Needed: the outermost cover of a seam on a robot joint, where a slit plastic ring hides the screws.

- The plastic ring is 114 mm across where the cover lies. Below, it has a foot 115.5 mm across; above, the housing starts at 116 mm. The groove between them is 5.5 mm high.
- The cover must hold the slit ring shut and keep coolant mist out of its slit.
- It may stand at most 0.5 mm proud of the housing, since people touch the arm.
- A fitter rolls it off by hand over the 116 mm housing, and puts it back, at every repair of the joint.
- Neither cover nor plastic ring turns against the other.
- 4,500 are used a year, and it should cost next to nothing.

It has to stretch over a 116 mm barrel and then grip 114 mm, so it is rubber. EPDM stands water and ageing, but the mineral oil in most coolants swells it, and a swollen ring grows and loses its grip. So the ring is of NBR/PVC, a common hose rubber that stands both oil and ageing. It still has to be tried in the coolant used.

The section is a plain rectangle, so rings are simply cut from extruded hose and need no mould of their own.

The wall is 1 mm, which brings the outside level with the housing. The ring is 5.5 mm high and fills the groove, so foot and housing keep it from creeping either way.

Free, the bore is 110 mm. A bore of 113.2 mm would be stretched on the plastic ring by only 0.8 / 113.2 = 0.7%. That is too little: the bore of extruded hose this wide varies by some 1.5 mm either way, and a ring that came out at 114.7 mm would hang loose by 0.7 mm.

At 110 mm the stretch is 4 / 110 = 3.6%, and from 2.2 to 5.1% over the hose's spread, so every ring lies snug. It still does not press the plastic hard onto the part that turns inside it: at 5.1%, and a modulus of about 4 MPa, the rubber's pull is 4 x 0.051 x 5.5 mm² = 1.1 N. Passing over the housing takes 5.5%, and 6.9% at most, which is easy by hand.

The cover closes the slit only above the foot. Through the foot the slit stays open to the mist, 0.4 mm wide and 1 mm high, so the fitter closes it with a dab of waterproof grease at every fitting.

The part in build123d (millimetres):

```python
"""Large cover ring, cut from extruded NBR/PVC hose. Drawn free."""

import math
from types import SimpleNamespace
from build123d import *

SHOULDER_HEIGHT = 89.2
SHOULDER_OFFSET = 135.85
LEAD_IN = 0.5
WASHER_T = 0.5
DOWEL_D = 3
BASE_H = 24
SHEET_T = 2
BOARD_T = 1.6
LOW_POST = 12
LID_POST = 36
STAR_Z = 3.5
SHIM_T = 1
STAR_SPRING_FITTED = 6.6
STAR_CORD = 1
BOARD_Z = LOW_POST + SHEET_T + WASHER_T
BOARD_TOP = BOARD_Z + BOARD_T
SENSOR_H = 0.9
SENSOR_GAP = 0.4
CODE_T = 1.5
DISC_SHIM = 0.5
DISC_Z = BOARD_Z - SENSOR_H - SENSOR_GAP - CODE_T
TUBE_BEARING_Z = BOARD_TOP + 8
TUBE_BEARING_W, TUBE_BEARING_SECTION, TUBE_BEARING_RING, CUP_WALL = 4, 3, 0.9, 1.5
EDGE_EYE_R = 5.3
CABLE_TUBE_WALL = 1
MOUTH_H = 2
SHAFT_GAP = 0.75
HOUSING_WALL = 3.5
SLEEVE_WALL = 3.5
END_PLATE_LIP = 1.2
PORT_STEP = 0.5
RING_T = 1
RING_STRETCH = 2  # on the radius; the hose's spread takes up to 0.75 of it
UPSTAND_T = 1.5


def joint_size(**sizes):
    """One size of joint, with what follows from its sizes. z runs from the output face to the lid, x toward the side port."""
    j = SimpleNamespace(**sizes)
    j.port_r, j.flange_r, j.inner_r = j.r - PORT_STEP, j.r - PORT_STEP / 2, j.r - HOUSING_WALL
    j.ring_seat_r, j.board_r, j.sleeve_r = j.r - 2 * RING_T, j.inner_r - 0.7, j.stator_r + SLEEVE_WALL
    j.shaft_r, j.bearing_r, j.bearing_w = j.bearing[0] / 2, j.bearing[1] / 2, j.bearing[2]
    j.seat_r, j.front_z, j.rear_z = j.bearing_r - j.seat_press, j.hub_z - j.bearing_w, j.shoulder_z - j.bearing_w
    j.plate_z = (j.rear_z - 2 * j.snap_t - LEAD_IN, j.shoulder_z + END_PLATE_LIP)
    j.stack_z = (j.stator_z[0] + j.end_turn, j.stator_z[1] - j.end_turn)
    j.passage_r, j.tube_z = j.tube_r - CABLE_TUBE_WALL, (MOUTH_H - j.nose, j.deck_z + TUBE_BEARING_Z + TUBE_BEARING_W + LEAD_IN)
    j.tube_bearing = (2 * j.tube_r, 2 * (j.tube_r + TUBE_BEARING_SECTION), TUBE_BEARING_W, 2 * (j.tube_r + TUBE_BEARING_RING))
    j.cup_r, j.upstand_r = j.tube_bearing[1] / 2 + CUP_WALL, j.inner_r + UPSTAND_T
    j.shaft_bore, j.shaft_end_z = 2 * (j.tube_r + SHAFT_GAP), j.deck_z + DISC_Z - DISC_SHIM
    j.spring_z = j.deck_z + STAR_Z - STAR_SPRING_FITTED
    j.clip_z = (j.spring_z - SHIM_T - j.clip_t, j.deck_z + STAR_Z + SHEET_T + SHIM_T)
    j.star_ring, j.star_ring_z = (j.bearing[0] - 1.5 * STAR_CORD, STAR_CORD), j.deck_z + STAR_Z + SHEET_T / 2
    j.grommet_at, j.lid_seat = (j.board_r - EDGE_EYE_R, j.plug_way), j.deck_z + LID_POST
    j.port = Pos(j.port_x, 0, j.axis_z) * Rot(0, 90, 0)
    j.rim = Pos(0, 0, j.rim_z) * Rot(0, -j.slant, 0)
    return j


LARGE = joint_size(
    name="Large", r=58, axis_z=SHOULDER_HEIGHT - BASE_H, port_x=SHOULDER_OFFSET - SHOULDER_HEIGHT + BASE_H, blend=12,
    flange_t=2.5, face_z=8, rim_z=101.3, slant=21, lid_z=132.5, lid_tilt=4, posts=(45, 135, 225, 315), post_r=50, post_screw=3,
    lid_rows=[(0, 58.8), (0.2, 58.4), (0.4, 57.9), (0.7, 56.4), (0.87, 54), (0.96, 50.5), (1, 45)],  # share of the height, radius
    screw=4, seam_r=51, seam_angles=[a for a in range(0, 360, 30) if a % 180],
    twist=10, keyhole=8.8, seam_screw=10, seam_dowel=DOWEL_D, dowel_at=(51, 0), pilot_r=45, pilot_h=3, port_ring=14,  # bayonet seam
    nose=10.5, hub_z=5, hub_r=45, head_z=1.5, counterbore=8, flange_screw=20, gear_screw=35, screws=12,  # output flange
    gear=25, gear_r=55, ring_r=42.5, ring_bolt_r=38.5, ring_bolts=16, ring_z=15, gear_z=39, brim_t=3.3, shoulder_z=42,  # gear unit
    spline_r=31.8, spline_t=0.8, roller=4, seal_w=4.5, o_ring=(66, 1.5), brim_ring=(92, 1.5), brim_groove=(2, 1.15), cam_seat_r=14,
    bearing_name=6805, bearing=(25, 37, 7, 28.8), seat_press=0.01, bearing_waves=4, snap_r=19.1, snap_w=2.3, snap_t=1.5, tube_r=9, tube_press=0.02,  # shaft
    clip_t=1.2, groove_r=11.95, shim_r=17.5, spring_strip=0.6, spring_load=340, code_r=17.25, sensor_r=13.5,  # brake and encoders
    stator_r=40, stator_bore_r=23.5, stator_z=(44, 80), end_turn=6, trough_z=57, deck_z=86, deck_t=4,  # motor
    board_posts=(55, 125, 215, 325), post_flats=5.5, spot_d=8, lugs=(50, 58, 58, 50),
    support=(55, 125), branch_r=36, eye_slot=295, star_hub_r=18.5, star_arm=(17, 3.5), star_fillet=16, star_catch=2.6, pin_rib=13,
    brake_at=(45.5, 90), lead_at=(48, 270), plug_way=25, coil_lead=270,  # radius and angle
    plugs={"J1": (28, -5, 90, "Nano-Fit 2x3"), "J2": (37, 4, 90, "Nano-Fit 2x3"), "J3": (20.5, -7, 90, "DF13 3"), "J4": (28, 12, 90, "DF13 3"),
           "J5": (0, -35, 0, "MR30 3"), "J7": (-28, 15, 0, "Nano-Fit 2x2")},  # x, y, turn, kind
    motor_wire="AWG16 PTFE flex", motor_amps=11, lead_hold_r=52, lead_to_hold=24, fuses=dict(J7=8), wire_turn=24,
    free=dict(J1=39, J2=34, J3=34, J4=25, J5=56, J6=18, J7=42),  # wire lengths behind the plugs
    rated=108, peak=150, motor="48 V, 1.5 N m rated, 2.2 N m peak, 0.14 N m/A",
    grams=dict(outer=560, inner=290, ring=175, flexspline=165, generator=150, seal=8, stator=720, rotor=240))


def chamfered(corners):
    """An outline from corners (r, z) or (r, z, chamfer)."""
    points = []
    for k, (r, z, *size) in enumerate(corners):
        if not size:
            points.append((r, z))
        for other in (corners[k - 1], corners[(k + 1) % len(corners)]) if size else ():
            share = size[0] / math.dist((r, z), other[:2])
            points.append((r + (other[0] - r) * share, z + (other[1] - z) * share))
    return points


def half_section(corners):
    with BuildSketch(Plane.XZ) as section:
        Polygon(*chamfered(corners), align=None)
    return section.sketch


def ring_section(r0, r1, z0, z1):
    return half_section([(r0, z0), (r1, z0), (r1, z1), (r0, z1)])


def plain_ring(r0, r1, z0, z1):
    with BuildPart() as ring:
        revolve(ring_section(r0, r1, z0, z1))
    return ring.part


j = LARGE

bore_r = j.ring_seat_r + RING_T - RING_STRETCH

result = plain_ring(bore_r, bore_r + RING_T, j.flange_t, j.face_z)
```
